Each end of a servo rotor needs a ring from which metal can be removed to balance it for 6,700 rpm, and which keeps the magnet cores from creeping along the shaft; that makes 2,000 rings a year. The seat on the stainless shaft is 17.03 mm across, and the front ring fills the 4 mm between a 20 mm shaft collar and the cores. The magnets end right beside the rings, at 12.6 to 15.2 mm radius, and their field must not be short-circuited; the fixed parts round the rings leave a bore of 31.8 mm, and the rotor gets as warm as 125 °C.

Carbon steel here would lead the magnets' flux round their ends, so the ring has to be non-magnetic. C360 brass is that, it is heavy, and it cuts cleanly both on the lathe and at the balancing machine. The ring is bored and parted off the bar, then faced on its back.

The bore is 16.98 mm, 0.05 mm tight on the shaft, and the ring is shrunk on. Brass grows faster than the shaft: over 105 K the fit loses 17 × 4.5 × 10⁻⁶ × 105 = 0.008 mm, so most of the grip stays.

At 30 mm outside and 4 mm thick it weighs 16 g, with 6.5 mm of radial width to take metal from. It clears the fixed bore by 0.9 mm all round. All edges have 0.5 mm chamfers, which also help it onto the shaft.

The model, in FreeCAD:

```python
"""Balance ring."""

import FreeCAD as App
import Part
from FreeCAD import Vector

LEAD_IN = 0.5  # chamfer on all edges
ROTOR_BORE, ROTOR_FIT = 17, 0.03
BALANCE_D, BALANCE_T, BALANCE_FIT = 30, 4, 0.05  # shrunk on
BALANCE_BORE = ROTOR_BORE + ROTOR_FIT - BALANCE_FIT

ring = Part.makeCylinder(BALANCE_D / 2, BALANCE_T).cut(Part.makeCylinder(BALANCE_BORE / 2, BALANCE_T))
ring = ring.makeChamfer(LEAD_IN, [e for e in ring.Edges if isinstance(e.Curve, Part.Circle)])

result = ring
Part.show(result)
```
